Please design the fixed jaw of a clip that holds a bite bell on a fishing-rod tip. It carries everything else. Measure from the pivot pin's axis, with the lips forward.

- Pin: 1.3 mm. The moving jaw's lugs are 9.5 mm apart inside, its head 16.2 mm wide. Shut, its lip comes down 14.0 mm ahead and 1.2 mm below the axis. At 28 degrees open, its tail needs a stop 6.2 mm behind and 2.6 mm above the axis.
- Torsion spring: coil 4.6 mm across and 7.7 mm long, centred 0.85 mm below the axis. One leg presses backwards of the pin, 2.55 mm below the coil's centre. Torque 48 to 66 N mm.
- Bell stem: a close-wound coil of 0.55 mm wire, 4.0 mm bore, pointing backwards. Its last turn steps 1.45 mm forward and ends free. It pulls with 6.5 N.
- Rod tips: 2 to 5 mm, parallel to the pin. Wet 2 mm tips must not slip round.

250,000 a year, used in rain.

One strip of 0.5 mm DC01 can do all these jobs if it is folded, so I make it in a progressive die and zinc-plate it. The tail is a channel 9.2 mm wide, 0.15 mm clear of each lug. Its wall tops stop the moving jaw.

The head widens to 17.8 mm, and its cheeks pass outside the moving jaw with 0.3 mm a side. Each has a 36 degree vee 8 mm ahead of the pin, which wedges thin tips. A horn behind stops them, and thicker tips lie between a tooth and the lip.

Between wall and cheek only the floor carries the grip. A rod 12 mm out gets at most 5.5 N, which makes about 150 MPa in a flat floor 7.4 mm wide, so a rib 1.1 mm deep stiffens it.

The stem twists over a tongue 4.3 mm from corner to corner, 0.3 mm over its bore, and its end hooks into a 1 mm hole. Reliefs of 0.6 mm free the head's bends.

The part in FreeCAD (millimetres):

```python
"""Carrier jaw."""

import FreeCAD as App
import Part
from FreeCAD import Vector
from math import cos, radians, sin, sqrt, tan

STEM_WIRE = 0.55
STEM_D = 5.1
HOOK_STEP = 1.45
STEM_R = (STEM_D - STEM_WIRE) / 2
JAW_T = 0.5
PIN_H, JAW_H = 3.4, 4  # from the pin's axis to the inside of the carrier and of the moving jaw
PIN_HOLE_D = 1.4
SHUT, OPENING = 16, 28  # slope of the moving jaw when shut, and its stroke, in degrees
SMALL_R = 0.3  # corners of cut edges
JAW_TAIL, JAW_FRONT = 5.5, 13.8
JAW_NECK_W = 10.5
JAW_EDGE_R = 1
JAW_LIP = 1.3
BEND_R = 0.4
BEND_OUT = BEND_R + JAW_T
FOOT = BEND_R - PIN_H  # height at which the bends end
CARRIER_TAIL, CARRIER_W, CARRIER_HEAD_W = 10.4, 9.2, 17.8
CARRIER_WAIST_X, CARRIER_SHOULDER_X = 3.8, 5.4
WALL_END, WALL_NOSE, WALL_BACK, WALL_TAIL_H = 3.2, 1.6, 7.5, 2.8  # the walls stand highest under the moving jaw's tail
CARRIER_CORNER_R, CARRIER_LIP_W = 1.2, 14.4
RELIEF = 0.6  # flat beside each bend, which notches the head's corners
RIB_X, RIB_L, RIB_W, RIB_R, RIB_H = 3.5, 11, 2.1, 0.9, 1.1  # pressed down through the waist, to carry the grip
TONGUE_L, TONGUE_LEAD, TONGUE_TIP = 5, 1, 3.2
TONGUE_GRIP = 0.3  # by which its corners spread the stem's bore, twice the bore's tolerance
TONGUE_W = sqrt((STEM_D - 2 * STEM_WIRE + TONGUE_GRIP) ** 2 - JAW_T**2)
STEM_X = -CARRIER_TAIL - STEM_WIRE / 2
HOOK_HOLE, HOOK_HOLE_D = (STEM_X + HOOK_STEP, -STEM_R), 1  # for the stem's end
SEAT_X, SEAT_ANGLE, SEAT_R, SEAT_H = 8, 36, 0.85, 0.8
HORN_H, TOOTH_H, TOOTH_W, TOOTH_FLANK, GULLET_H = 4.6, 3.3, 0.6, 30, 1.3


def sloped(x, z, angle):
    """A point seen along the pin, turned about it so that +x dips by angle."""
    a = radians(angle)
    return x * cos(a) + z * sin(a), z * cos(a) - x * sin(a)


LIP_X, LIP_Z = sloped(JAW_FRONT, JAW_H - JAW_LIP, SHUT)
LIP_TOP = LIP_Z - 0.06  # allows for the moving lip's formed edge, which stands up to 0.1 proud
CARRIER_FRONT = LIP_X + JAW_T / 2
SIDE_PLAY = (JAW_NECK_W - CARRIER_W) / 2 - JAW_T
INSIDE_R = JAW_EDGE_R - JAW_T
WALL_TOP = sloped(-JAW_TAIL, JAW_H - INSIDE_R + sqrt(INSIDE_R**2 - (INSIDE_R - SIDE_PLAY) ** 2), SHUT - OPENING)[1]
WALL = [
    (-CARRIER_TAIL, FOOT, 0),
    (-CARRIER_TAIL, WALL_TAIL_H - PIN_H, CARRIER_CORNER_R),
    (-WALL_BACK, WALL_TOP, CARRIER_CORNER_R),
    (WALL_NOSE, WALL_TOP, 2 * CARRIER_CORNER_R),
    (WALL_END, FOOT + SMALL_R, SMALL_R),
    (WALL_END, FOOT, 0),
]
SEAT_APEX, SEAT_SLOPE = SEAT_H + SEAT_R - SEAT_R / sin(radians(SEAT_ANGLE / 2)), tan(radians(SEAT_ANGLE / 2))
TOOTH_X = SEAT_X + (TOOTH_H - SEAT_APEX) * SEAT_SLOPE
CHEEK_END = CARRIER_FRONT - BEND_OUT - RELIEF
CHEEK = [(x, height - PIN_H, r) for x, height, r in (
    (CARRIER_SHOULDER_X, BEND_R, 0),
    (CARRIER_SHOULDER_X, HORN_H, SMALL_R),
    (SEAT_X - (HORN_H - SEAT_APEX) * SEAT_SLOPE, HORN_H, SMALL_R),
    (SEAT_X, SEAT_APEX, SEAT_R),
    (TOOTH_X, TOOTH_H, SMALL_R),
    (TOOTH_X + TOOTH_W, TOOTH_H, SMALL_R),
    (TOOTH_X + TOOTH_W + (TOOTH_H - GULLET_H) * tan(radians(TOOTH_FLANK)), GULLET_H, SEAT_R),
    (CHEEK_END, GULLET_H, SMALL_R),
    (CHEEK_END, BEND_R, 0),
)]
TONGUE = [
    (-CARRIER_TAIL - TONGUE_L, TONGUE_TIP / 2, SMALL_R),
    (-CARRIER_TAIL - TONGUE_L + TONGUE_LEAD, TONGUE_W / 2, SMALL_R),
    (-CARRIER_TAIL, TONGUE_W / 2, SMALL_R),
]
CHANNEL_Y, HEAD_Y = CARRIER_W / 2 - BEND_OUT, CARRIER_HEAD_W / 2 - BEND_OUT
SHOULDER = [(CARRIER_WAIST_X, CHANNEL_Y, 2 * SMALL_R), (CARRIER_SHOULDER_X - RELIEF, HEAD_Y, SMALL_R)]
FRONT_CORNER = (CARRIER_FRONT - BEND_OUT, HEAD_Y, SMALL_R)
FLOOR = [*TONGUE, (-CARRIER_TAIL, CHANNEL_Y, 0), *SHOULDER, FRONT_CORNER]

ORIGIN, X_AXIS, Y_AXIS = Vector(0, 0, 0), Vector(1, 0, 0), Vector(0, 1, 0)


def rounded(corners):
    """A face through corners (x, y, radius)."""
    points = [Vector(x, y, 0) for x, y, _ in corners]
    arcs = []
    for i, corner in enumerate(points):
        radius = corners[i][2]
        back = (points[i - 1] - corner).normalize()
        ahead = (points[(i + 1) % len(points)] - corner).normalize()
        half_angle = back.getAngle(ahead) / 2
        setback = radius / tan(half_angle)
        middle = corner + (back + ahead).normalize() * (radius / sin(half_angle) - radius)
        arcs.append((radius, corner + back * setback, middle, corner + ahead * setback))

    edges = []
    for (radius, start, middle, end), following in zip(arcs, arcs[1:] + arcs[:1]):
        if radius:
            edges.append(Part.Arc(start, middle, end).toShape())
        edges.append(Part.LineSegment(end, following[1]).toShape())
    return Part.Face(Part.Wire(edges))


def both_sides(half):
    """Half an outline, closed by its mirror image across x."""
    return [(x, -y, r) for x, y, r in half] + half[::-1]


# Wall and cheek of one side, each on its bend
sides = []
for outline, width in ((WALL, CARRIER_W), (CHEEK, CARRIER_HEAD_W)):
    start, end = outline[0][0], outline[-1][0]
    face = rounded(outline).rotated(ORIGIN, X_AXIS, 90).translated(Vector(0, -width / 2, 0))
    plate = face.extrude(Vector(0, JAW_T, 0))
    bend = Part.makePlane(end - start, JAW_T, Vector(start, -width / 2, FOOT)).revolve(
        Vector(start, BEND_OUT - width / 2, FOOT), X_AXIS, 90
    )
    sides += [plate, bend]
sides += [side.mirror(ORIGIN, Y_AXIS) for side in sides]

# Floor with the tongue and the hole for the stem
floor = rounded(both_sides(FLOOR)).translated(Vector(0, 0, -PIN_H - JAW_T)).extrude(Vector(0, 0, JAW_T))
floor = floor.cut(Part.makeCylinder(HOOK_HOLE_D / 2, JAW_T, Vector(*HOOK_HOLE, -PIN_H - JAW_T)))
jaw = floor.multiFuse(sides)

# Rib
sections = []
for margin, depth in ((RIB_H, 0), (0, RIB_H)):
    x, y, r = RIB_L / 2 + margin, RIB_W / 2 + margin, RIB_R + margin
    section = rounded(both_sides([(-x, y, r), (x, y, r)])).OuterWire
    sections.append(section.translated(Vector(RIB_X, 0, -PIN_H - depth)))
rib = Part.makeLoft(sections, True, True)
jaw = jaw.fuse(rib.translated(Vector(0, 0, -JAW_T))).cut(rib)

# Lip
lip_corner = Vector(CARRIER_FRONT - JAW_T, -CARRIER_LIP_W / 2, FOOT)
lip_bend = Part.makePlane(JAW_T, CARRIER_LIP_W, lip_corner).revolve(
    Vector(CARRIER_FRONT - BEND_OUT, 0, FOOT), Y_AXIS, 90
)
lip = Part.makeBox(JAW_T, CARRIER_LIP_W, LIP_TOP - FOOT, lip_corner)
jaw = jaw.multiFuse([lip_bend, lip])

jaw = jaw.cut(Part.makeCylinder(PIN_HOLE_D / 2, 2 * CARRIER_W, Vector(0, -CARRIER_W, 0), Y_AXIS))

result = jaw.removeSplitter()
Part.show(result)
```
